Dust from a docked robot vacuum is sucked up a pipe into a bag, at up to 20 kPa below atmosphere, and this is the pipe's left half, on the +x side of its middle plane. With y rearward and z up from the floor, the pipe starts in a 30.3 mm hole at y 170.7, z 57.3, facing rearward, and ends facing forward in a 30.1 mm socket at y 112, z 240; the dock's rear wall is at y 212 and a circuit board begins at x 22. The right half, 30 mm outside, meets it at x = 0 with a step 1.05 mm deep between radii 13.2 and 14.1 mm, and the joint must be airtight for 60,000 docks a year.

A pipe with two right-angle bends can't be drawn off one core, but half of it can, straight out of the middle plane. So each half is an ABS moulding, and the two are welded.

The outside is 30 mm to suit hole and socket. A 1.8 mm wall leaves a bore of 26.4 mm, and 20 kPa stresses it by only 0.02 × 14.1 / 1.8 = 0.16 MPa.

The upright run has its axis at y 194, which puts the pipe's back at 209, 3 mm off the rear wall. Both bends have an 18 mm radius on the centre line; the first then still leaves about 5 mm of straight pipe at its hole.

Along both edges runs a tongue 1 mm high and 0.9 mm thick, the inner half of the wall. It drops into the right half's step, lines up the bores and gives the weld a shoulder.

With a flat land outside each tongue, the weld couldn't be trusted to be airtight: the land would meet the right half flat, and the tongue stops 0.05 mm short of the step's floor, so nothing would be there to melt. So each land has a pointed ridge 0.3 mm high and 0.35 mm wide along its whole length, for ultrasonic welding; its 0.05 mm² of melt has room in the gaps round the tongue.

CAD program (CadQuery, mm):

```python
"""Left dust duct."""

import cadquery as cq

TILT = 3  # the ramp's slope
RAMP_MID = 11.3  # the ramp's height under the robot's centre
PORT_Z = 37
BAY_REAR = 172
CHAMBER_Y = (-2.5, 112)
BAG_INLET = (0, 240)
DUST_DUCT_D = 30
DUST_DUCT_WALL = 1.8
ROBOT = cq.Location((0, 0, RAMP_MID), (TILT, 0, 0))

port = (ROBOT * cq.Location((0, BAY_REAR, PORT_Z))).toTuple()[0]
PORT_HIGH = port[2]
DUCT_START = port[1] + 0.9

r, back, bend, wall = DUST_DUCT_D / 2, 194, 18, DUST_DUCT_WALL
path = (
    cq.Workplane("YZ")  # sketch (y, z), heights along +x
    .moveTo(DUCT_START, PORT_HIGH)
    .lineTo(back - bend, PORT_HIGH)
    .tangentArcPoint((back, PORT_HIGH + bend), relative=False)
    .lineTo(back, BAG_INLET[1] - bend)
    .tangentArcPoint((back - bend, BAG_INLET[1]), relative=False)
    .lineTo(CHAMBER_Y[1] + 0.05, BAG_INLET[1])
)

land = r - wall / 4  # a ridge on each land, which melts in the weld
result = (
    cq.Workplane("XZ", origin=(0, DUCT_START, PORT_HIGH))
    .moveTo(0, r)
    .threePointArc((r, 0), (0, -r))
    .lineTo(0, -land - 0.175)
    .lineTo(-0.3, -land)
    .lineTo(0, -land + 0.175)
    .lineTo(0, wall / 2 - r)
    .lineTo(-1, wall / 2 - r)
    .lineTo(-1, wall - r)
    .lineTo(0, wall - r)
    .threePointArc((r - wall, 0), (0, r - wall))
    .lineTo(-1, r - wall)
    .lineTo(-1, r - wall / 2)
    .lineTo(0, r - wall / 2)
    .lineTo(0, land - 0.175)
    .lineTo(-0.3, land)
    .lineTo(0, land + 0.175)
    .close()
    .sweep(path)
)
```
